Fixed axle for one compound gear in a small servo. Heights in mm from the top of the plastic post that carries it.
- Post: a hole 1.95 across and 2.25 deep, open at the top with a 0.3 lead-in. The axle must stay put in it.
- Gear: steel, bored 2.00, running from 0 to 3.85 at up to 1,500 rpm in both directions, greased.
- Upper support: a fixed brass bush, bored 2.00, from 4.0 to 6.4, with a 0.3 lead-in. The cover that holds it is lowered over the axle blind.
- Side load from the gear at stall: up to 130 N.
- Looseness between axle and gear shows up as play in the steering.
- 5,000 a year.

One plain diameter can serve all three neighbours. At 1.97 mm the pin is 0.02 mm tight in the post and 0.03 mm loose in gear and bush, so it needs no shoulder. It can be cut from wire and ground centreless, which holds the diameter closely.

For strength, take the whole 130 N at mid-span between the two lead-ins, 4.6 mm apart. The moment is 130 x 4.6 / 4 = 150 N mm, and the stress 150 / 0.75 mm³ = 200 MPa. Hardened 420 stainless carries that easily, and its hard surface resists wear from the steel gear.

The length is 8.5 mm: 2.25 mm in the post and 6.25 mm above it. The tip ends 0.15 mm short of the bush's far end, so the closing cover never pushes on it. Both ends have 0.2 mm chamfers, to start the press below and to find the bush above.

The part in build123d (millimetres):

```python
"""Gear pin. z = 0 is its lower end, 2.25 below the top of the post."""

from build123d import *

SHIFT = 0.35
FINE_PINION = (0.3, 13, SHIFT)
LAST_PINION = (0.5, 12, SHIFT)
SHAFT_D = 1.97
STUB_CHAMFER = 0.2
FIRST_FACE = 1
STEPPED_FACE = 1.2
THIRD_FACE = 2
END_FLOAT, GEAR_GAP = 0.15, 0.35
FIRST_PINION = (FINE_PINION, STEPPED_FACE + 2 * GEAR_GAP, 4.1, FIRST_FACE, 3.6)
THIRD_PINION = (LAST_PINION, 3.8, 6.2, THIRD_FACE, 5.5)
BUSH_L = 2.4
DECK_BUSH_FLANGE = (5, 0.25)
PLATE_Z = 24.3
FIRST_Z = PLATE_Z + DECK_BUSH_FLANGE[1]
THIRD_Z = FIRST_Z + FIRST_FACE + FIRST_PINION[1]
THIRD_WHEEL_Z = THIRD_Z + THIRD_PINION[1]
COVER_BUSH_Z = THIRD_WHEEL_Z + THIRD_FACE + END_FLOAT
PIN_SEAT_Z = 27.15
UP = (Align.CENTER, Align.CENTER, Align.MIN)
SHAFT_TOP = COVER_BUSH_Z + BUSH_L - END_FLOAT

with BuildPart() as pin:
    Cylinder(SHAFT_D / 2, SHAFT_TOP - PIN_SEAT_Z, align=UP)
    chamfer(pin.edges().filter_by(GeomType.CIRCLE), STUB_CHAMFER)

result = pin.part
```
